One-sided arm for a model servo, to drive a single pushrod. The customer pushes it on by hand and secures it with the servo's centre screw.

Take the free end of the output spline as z 0, upward positive. The spline has 25 teeth, 4.9 mm across, with 60° vees 0.38 mm deep, and runs down to z -3.1. The case's collar ends at z -2.9 and mustn't be touched. The screw is M2.5 × 4, with a head 4.5 mm across and 1.7 mm high, which may reach z 3.

Pushrod wire is 1.3 mm thick. The user wants several radii, from about 10 mm to at least 17 mm. Stall torque is 0.34 N m. The arm must fit without free play. We pack one with each servo, 60,000 a year.

Acetal is springy enough for a push fit on the spline, slides well on a pushrod wire and moulds in one shot.

The socket is 2.6 mm deep and bottoms on the spline's end, so the hub stays 0.3 mm off the collar. Its flanks are 0.03 mm tight on the diameter, which takes out the free play; crests and roots stay free. A chamfered mouth starts it on the teeth. Above the socket, 0.9 mm of floor is clamped by the screw, whose head sits in a 0.4 mm recess. That leaves 3.1 mm of screw in the output.

The arm is 1.6 mm thick and tapers from 7.6 to 5.5 mm. Four 1.4 mm holes lie at 9.7, 12.7, 15.7 and 18.7 mm. A stall in the outermost gives 18 N, and beside the hub, where the arm is 7.2 mm wide, a bending stress of 18 × 14.9 / 13.7 = 20 MPa, well within acetal's strength.

The model, in CadQuery:

```python
"""Single horn."""

import math
import cadquery as cq

COVER_DRAFT = 1.5
LEAD_IN = 0.15
CLOSE_PLAY = 0.03
SPLINE_D = 4.9
SPLINE_TEETH = 25
SPLINE_DEPTH = 0.38
SPLINE_ANGLE = 60
HORN_HUB_D, HORN_HUB_H, HORN_ARM_T, HORN_BORE, HORN_SEAT_D = 7.6, 3.9, 1.6, 2.7, 4.8
HORN_SOCKET_DEPTH, HORN_SEAT_DEPTH = 2.6, 0.4
HORN_GRIP, HORN_CREST, HORN_MOUTH = 0.03, 0.1, 0.4  # the socket's flanks are tight by this on the diameter, its crests topped, its mouth chamfered
SINGLE_HORN = (HORN_HUB_D, 5.5, (9.7, 12.7, 15.7, 18.7), 1.4)


def lean(height, angle):
    """How far a drafted wall moves in over that height."""
    return height * math.tan(math.radians(angle))


def polar(radius, angle):
    return radius * math.cos(angle), radius * math.sin(angle)


def spline_outline(plane, tip_r, root_r, crest_r):
    """Servo spline: 25 vees in a circle, their points topped at crest_r."""
    flank, pitch = math.radians(SPLINE_ANGLE / 2), 2 * math.pi / SPLINE_TEETH
    # Half the angle that a vee spans at the crests and at the tips
    crest, tip = [flank - math.asin(root_r * math.sin(flank) / r) for r in (crest_r, tip_r)]
    outline = plane.moveTo(*polar(crest_r, -crest))
    for i in range(SPLINE_TEETH):
        a = i * pitch
        outline = (
            outline.threePointArc(polar(crest_r, a), polar(crest_r, a + crest))
            .lineTo(*polar(tip_r, a + tip))
            .threePointArc(polar(tip_r, a + pitch / 2), polar(tip_r, a + pitch - tip))
            .lineTo(*polar(crest_r, a + pitch - crest))
        )
    return outline.close()


def horn(root_w, tip_w, holes, hole_d):
    """Arm with pushrod holes on a splined hub; it lies on its outer face."""
    reach, slant = holes[-1], math.asin((root_w - tip_w) / 2 / holes[-1])
    tip, root = [(x + w / 2 * math.sin(slant), w / 2 * math.cos(slant)) for x, w in ((reach, tip_w), (0, root_w))]
    socket_r, vee_r = SPLINE_D / 2 + CLOSE_PLAY, SPLINE_D / 2 - SPLINE_DEPTH
    arm = (
        cq.Workplane("XY")
        .moveTo(*root)
        .lineTo(*tip)
        .threePointArc((reach + tip_w / 2, 0), (tip[0], -tip[1]))
        .lineTo(root[0], -root[1])
        .threePointArc((-root_w / 2, 0), root)
        .close()
        .pushPoints([(x, 0) for x in holes])
        .circle(hole_d / 2)
        .extrude(HORN_ARM_T)
    )
    hub_h = HORN_HUB_H - HORN_ARM_T
    hub = cq.Solid.makeCone(HORN_HUB_D / 2, HORN_HUB_D / 2 - lean(hub_h, COVER_DRAFT), hub_h, cq.Vector(0, 0, HORN_ARM_T))
    # Servo spline 25T, 4.9 mm, as a push fit: tight on the flanks, free at crests and roots
    socket = spline_outline(
        cq.Workplane("XY").workplane(offset=HORN_HUB_H), socket_r, vee_r - HORN_GRIP / 2, vee_r + HORN_CREST
    ).extrude(-HORN_SOCKET_DEPTH)
    mouth = cq.Solid.makeCone(vee_r, socket_r + LEAD_IN, HORN_MOUTH, cq.Vector(0, 0, HORN_HUB_H - HORN_MOUTH))
    seat = cq.Workplane("XY").circle(HORN_SEAT_D / 2).extrude(HORN_SEAT_DEPTH)
    bore = cq.Workplane("XY").circle(HORN_BORE / 2).extrude(HORN_HUB_H)
    return arm.union(cq.Workplane(obj=hub)).cut(socket).cut(cq.Workplane(obj=mouth)).cut(seat).cut(bore)


result = horn(*SINGLE_HORN)
```
